This gear is also the output shaft of a hobby servo: 0.37 N m at stall, with a 37 N side pull at the horn. Heights in mm from its lower face.
- Driven by an 11-tooth pinion: module 0.6, 25°, shift +0.3, centres 11.1, height 0.2–4.6. The pinion's own wheel, ø14.9, turns above 4.6.
- Lower bearing: a fixed boss, ø5.34, ending at 3.1.
- Upper bearing: a bush, bore ø6.0, at 9.0–12.0. It also limits upward movement.
- Sensor shaft: ø3.5 with flats 2.2 apart, at 2.9–6.4; no backlash allowed. At mid-travel the flats lie parallel to the line from this axis to the pinion's.
- Ratio 2.36 : 1; casing radius 8.5.
- Stops at ±100° from mid-travel, which points straight away from the pinion: fixed ribs start 5 from the axis, above 4.6. Their faces lie 1.2 beyond the radius at 100°.
- Horn: 25-tooth spline, ø5.9, above 13.4, with a 2.6 self-tapping screw; shaft end at 17.4.
- 100,000 a year, in damp and dust.

The teeth carry 370 / 7.8 = 47 N. I estimate a root peak of 70 MPa, which would bring acetal to its yield, so the gear is PA6-GF30. Injection moulding forms teeth, lug, shaft and spline together.

Twenty-six teeth give the ratio and a ø16.4 wheel, 4.2 thick with a 1.5 web. The nylon swells in damp and shrinks as it dries, so both bearings get 0.06 of play: a ø5.40 bore below and a ø5.94 neck above. A ø6.8 collar under the bush takes upward thrust and just clears the wheel that turns beside it.

The stop lug is about 2.4 wide and reaches 6.7, so it overlaps the ribs by 1.7. Four crush ribs in the sensor slot each bite 0.045 into the flats and remove the backlash.

The spline's root is ø5.3 round a ø2.2 screw hole. Torsion there is 370 x 2.65 / 75 = 13 MPa.

The model, in CadQuery:

```python
"""Output gear."""

import math
import cadquery as cq

DRAFT = 0.6
ROOF = 1.2
CAP_Z = 40.3
MESH_4 = (0.6, 11, 26, 0.3, 25, 0.02)
OUTPUT_FIT = 0.06
END_PLAY = 0.12
PLAY, CRUSH, LEAD_IN = 0.12, 0.045, 0.3  # on each side of a loose seat, the bite of a crush rib, and the chamfer of a bore
BLEND = 0.4
WEB_T = 1.5
OUTPUT_Z = 27.1
OUTPUT_FACE = 4.2
JOURNAL_D = 5.4
BOSS_TOP = 30.2
HUB_D = 8
COLLAR_D = 6.8
NECK_L = 2.9
BUSH_BORE = 6
BUSH_Z = 36.1
LUG_W = 2.4
LUG_REACH = 6.7
LUG_H = 2.6
SPLINE_TEETH, SPLINE_D, SPLINE_ROOT, SPLINE_TOP, HORN_HOLE, HORN_DEPTH = 25, 5.9, 5.3, 44.5, 2.2, 7
POT_SHAFT_D, POT_FLATS, POT_TIP = 3.5, 2.2, 33.5
BEAD_R = 0.4


def lean(height, angle=DRAFT):
    return height * math.tan(math.radians(angle))


def tip_radius(mesh):
    module, _, teeth, shift = mesh[:4]
    return module * (teeth / 2 + 1 - shift)


def rim_radius(mesh):
    """Inside of a wheel's rim, which is 1.2 tooth depths thick."""
    return tip_radius(mesh) - 2.2 * 2.25 * mesh[0]


def polar(radius, angle):
    return radius * math.cos(angle), radius * math.sin(angle)


def gear_outline(mesh, toward):
    """Involute teeth of a wheel, which points a gap at its mate."""
    module, count, shift = mesh[0], mesh[2], -mesh[3]
    alpha, pitch = math.radians(mesh[4]), 2 * math.pi / count
    tip, base = tip_radius(mesh), module * count / 2 * math.cos(alpha)
    root = tip - 2.25 * module
    thickness = math.pi / 2 + 2 * shift * math.tan(alpha) - mesh[5] / module

    def half(radius):
        roll = math.acos(min(base / radius, 1))
        return thickness / count + math.tan(alpha) - alpha - math.tan(roll) + roll

    def sag(radius):
        """Depth of the round that spans the gap at this radius, tangent to both flanks."""
        gap = pitch / 2 - half(radius)
        slope = gap + math.acos(min(base / radius, 1))
        return radius * (1 - math.cos(gap) + math.sin(gap) * (1 - math.sin(slope)) / math.cos(slope))

    foot = root
    for _ in range(12):  # where the full round of the root meets the flank
        foot = root + sag(foot)
    radii = [foot + (tip - foot) * share for share in (0, 0.1, 0.3, 0.6, 1)]
    first = math.radians(toward) + pitch / 2
    outline = cq.Workplane("XY").moveTo(*polar(foot, first - half(foot)))
    for k in range(count):
        middle = first + k * pitch
        outline = (
            outline.spline([polar(r, middle - half(r)) for r in radii[1:]], includeCurrent=True)
            .threePointArc(polar(tip, middle), polar(tip, middle + half(tip)))
            .spline([polar(r, middle + half(r)) for r in radii[-2::-1]], includeCurrent=True)
            .threePointArc(polar(root, middle + pitch / 2), polar(foot, middle + pitch - half(foot)))
        )
    return outline.close()


def serration(teeth, root, tip, foot, land):
    """Straight-sided teeth; foot and land are half a tooth's width at root and tip, in pitches."""
    tooth = ((root, -foot), (tip, -land), (tip, land), (root, foot))
    return [cq.Vector(*polar(d / 2, 2 * math.pi * (k + share) / teeth)) for k in range(teeth) for d, share in tooth]


def inset(points, distance):
    """Corners of a counterclockwise polygon after all its sides move inward."""
    axis = cq.Vector(0, 0, 1)
    corners = []
    for i, point in enumerate(points):
        before = axis.cross((point - points[i - 1]).normalized())
        after = axis.cross((points[(i + 1) % len(points)] - point).normalized())
        corners.append(point + (before + after) * (distance / (1 + before.dot(after))))
    return corners


def drafted(points, z, height, angle=DRAFT):
    """A prism whose sides lean in as it leaves its plane."""
    low = [p + cq.Vector(0, 0, z) for p in points]
    high = [p + cq.Vector(0, 0, z + height) for p in inset(points, lean(height, angle))]
    return cq.Workplane(
        obj=cq.Solid.makeLoft([cq.Wire.makePolygon(low, close=True), cq.Wire.makePolygon(high, close=True)], True)
    )


def turned(*points):
    """A solid of revolution about Z from (radius, z) points."""
    return cq.Workplane("XZ").polyline(points).close().revolve(360, (0, 0), (0, 1))


def running_bore(diameter, start, end):
    """A gear's bore, with a lead-in at the end that meets the boss first."""
    radius = diameter / 2
    return turned((0, start), (radius + LEAD_IN, start), (radius, start + LEAD_IN), (radius, end), (0, end))


def make_output_gear():
    socket, shoulder = BOSS_TOP + END_PLAY - OUTPUT_Z, BUSH_Z - END_PLAY - OUTPUT_Z
    neck, top = CAP_Z + 0.2 - OUTPUT_Z, SPLINE_TOP - OUTPUT_Z
    recess, slot = (OUTPUT_FACE - WEB_T) / 2, top - HORN_DEPTH - ROOF - socket
    grip, neck_r = POT_TIP - 0.3 - OUTPUT_Z - socket, (BUSH_BORE - OUTPUT_FIT) / 2

    # Wheel, with its web in the middle
    ring = cq.Workplane("XY").circle(rim_radius(MESH_4)).circle(HUB_D / 2).extrude(recess)
    gear = (
        gear_outline(MESH_4, 270)
        .extrude(OUTPUT_FACE)
        .cut(ring)
        .cut(ring.translate((0, 0, OUTPUT_FACE - recess)))
    )
    gear = (
        gear.edges("%CIRCLE")
        .edges(cq.selectors.BoxSelector((-1, -1, recess - 0.01), (1, 1, recess + WEB_T + 0.01)))
        .fillet(BLEND)
    )

    # Stop lug
    lug_start = COLLAR_D / 2 - 0.5
    lug = (
        cq.Workplane("XY", origin=(0, 0, OUTPUT_FACE - recess))
        .center(0, (lug_start + LUG_REACH) / 2)
        .rect(LUG_W + 2 * lean(recess + 0.3), LUG_REACH - lug_start)
        .extrude(recess + LUG_H, taper=DRAFT)
    )
    gear = gear.union(lug)

    # Thrust collar and the neck that runs in the bush
    gear = gear.union(
        turned(
            (0, OUTPUT_FACE),
            (COLLAR_D / 2 + lean(shoulder - OUTPUT_FACE), OUTPUT_FACE),
            (COLLAR_D / 2, shoulder),
            (neck_r, shoulder),
            (neck_r, shoulder + NECK_L),
            (neck_r - lean(neck - shoulder - NECK_L), neck),
            (0, neck),
        )
    )

    # Spline
    gear = gear.union(drafted(serration(SPLINE_TEETH, SPLINE_ROOT, SPLINE_D, 0.42, 0.16), neck, top - neck))
    gear = gear.cut(  # lead-in for the horn
        turned((SPLINE_ROOT / 2 - 0.2, top), (SPLINE_D / 2 + 0.1, top - 1.1), (SPLINE_D / 2 + 0.1, top))
    )
    gear = gear.cut(
        turned((0, top - HORN_DEPTH), (HORN_HOLE / 2 - lean(HORN_DEPTH), top - HORN_DEPTH), (HORN_HOLE / 2, top), (0, top))
    )
    gear = gear.cut(turned((0, top - 0.3), (HORN_HOLE / 2 - 0.05, top - 0.3), (HORN_HOLE / 2 + 0.15, top), (0, top)))

    # Bore for the fixed boss, and slot for the sensor shaft's flats
    gear = gear.cut(running_bore(JOURNAL_D, 0, socket))
    slot_r, flat_x = POT_SHAFT_D / 2 + PLAY, POT_FLATS / 2 + PLAY
    flat_y = math.sqrt(slot_r**2 - flat_x**2)
    gear = gear.cut(
        cq.Workplane("XY", origin=(0, 0, socket))
        .moveTo(flat_x, -flat_y)
        .lineTo(flat_x, flat_y)
        .threePointArc((0, slot_r), (-flat_x, flat_y))
        .lineTo(-flat_x, -flat_y)
        .threePointArc((0, -slot_r), (flat_x, -flat_y))
        .close()
        .extrude(slot, taper=DRAFT)
    )

    # Four crush ribs grip the flats without backlash
    rib = cq.Solid.makeCone(BEAD_R - lean(grip), BEAD_R + lean(slot - grip), slot)
    ribs = (
        cq.Workplane("XY", origin=(0, 0, socket))
        .rarray(POT_FLATS + 2 * (BEAD_R - CRUSH), POT_SHAFT_D / 2, 2, 2)
        .eachpoint(lambda loc: rib.moved(loc), True)
    )
    return gear.union(ribs)


result = make_output_gear()
```
